A telescopic leg pushes and pulls a moving cabin through a universal joint. This piece joins the leg's rod to that joint's fork.

Heights are from the rod's end face:

- Rod 120 mm across, closed by a steel plug with four M12 threads, 35 mm deep, on a 38 mm radius.
- The fork's seat, 200 mm across, lies 40 mm above. Its spigot, 155.85 mm across, reaches 6 mm down. Six M10 screws come through the fork from above, 20 mm long beyond the seat, on an 88 mm radius at 0, 45, 135, 180, 225 and 315°.
- Parked, the cylinder's end lies 110 mm below the rod's end, and an emergency stop may use up 61 mm of that. Twelve screw heads, 16 mm across and 10 mm high, stand on the cylinder's end, on a 110 mm radius.
- Push 77 kN, pull 76 kN, with some side load from the leg's own weight.
- The rod's seals are changed with this piece off, so it must unbolt.
- 12 a year.

Push and pull take different ways through the piece. In push, the rod's end stands against an 18 mm web. In pull, four M12 flange bolts through that web hold it; plain heads would sink into the aluminium. At about 30 kN each they clamp with 120 kN, well over 76.

A socket 45 mm deep and 120.1 mm wide steadies the rod against side load. It hangs 45 mm below the rod's end, where 110 − 61 = 49 mm is free. With 4 mm left, it dips between the cylinder's screw heads: they leave 2 × (110 − 8) = 204 mm, and the piece is 200 mm across, so it clears them by 2 mm all round.

Above the web, a recess 156 mm wide and 22 mm deep does two jobs: it centres the fork's 6 mm spigot, and leaves 16 mm for the bolt heads. The 22 mm wall round it takes six M10 threads, 24 mm deep. The web has a 44 mm hole in its middle.

All this is round, so it is turned from 6061-T6, 200 mm across and 85 mm long, then drilled and tapped.

CAD program (OpenSCAD, mm):

```openscad
// Rod head. z = 0 is the socket's mouth, 45 mm below the rod's end face; z runs up toward the fork.

$fn = 96;
eps = 0.5;

M10_PITCH = 1.5;
M12_CLEAR = 13.5;
LEAD_IN = 0.8;  // chamfer on every spigot, seat and shaft end
YOKE_D = 200;
PILOT_D = 156;
YOKE_BOLT_R = 88;
YOKE_BOLT_ANGLES = [45, 90, 135, 225, 270, 315];
YOKE_BOLT_DEEP = 24;
ROD_D = 120;
ROD_PLUG_BOLT_R = 38;
HEAD_L = 85;
HEAD_SOCKET = 45;
HEAD_WEB = 18;
HEAD_BORE = 44;

LEG_BOLT_ANGLES = [for (a = YOKE_BOLT_ANGLES) 90 - a];  // the leg's yokes pivot about its y

// Tapped hole going down from z = 0, drilled run_out pitches past its thread, drill point included.
module tapped_hole(d, pitch, deep, run_out = 4) {
    core = d - pitch;
    core_deep = deep + run_out * pitch;
    rotate_extrude()
        polygon([
            [0, eps],
            [d / 2, eps],
            [d / 2, -deep],
            [core / 2, -deep],
            [core / 2, -core_deep],
            [0, -core_deep - 0.3 * core]
        ]);
}

module head_blank() {
    outer = YOKE_D / 2;
    socket = (ROD_D + 0.1) / 2;
    bore = HEAD_BORE / 2;
    pilot = PILOT_D / 2;
    web_top = HEAD_SOCKET + HEAD_WEB;
    rotate_extrude($fn = 360)
        polygon([
            // outside
            [outer - LEAD_IN, 0],
            [outer, LEAD_IN],
            [outer, HEAD_L - LEAD_IN],
            [outer - LEAD_IN, HEAD_L],
            // pilot seat
            [pilot + LEAD_IN, HEAD_L],
            [pilot, HEAD_L - LEAD_IN],
            [pilot, web_top],
            // bore through the web
            [bore + LEAD_IN, web_top],
            [bore, web_top - LEAD_IN],
            [bore, HEAD_SOCKET + LEAD_IN],
            [bore + LEAD_IN, HEAD_SOCKET],
            // rod socket
            [socket, HEAD_SOCKET],
            [socket, LEAD_IN],
            [socket + LEAD_IN, 0]
        ]);
}

difference() {
    head_blank();

    for (a = LEG_BOLT_ANGLES)
        rotate([0, 0, a])
            translate([YOKE_BOLT_R, 0, HEAD_L])
                tapped_hole(10, M10_PITCH, YOKE_BOLT_DEEP);

    for (a = [0 : 90 : 270])
        rotate([0, 0, a])
            translate([ROD_PLUG_BOLT_R, 0, HEAD_SOCKET - eps])
                cylinder(d = M12_CLEAR, h = HEAD_WEB + 2 * eps);
}
```
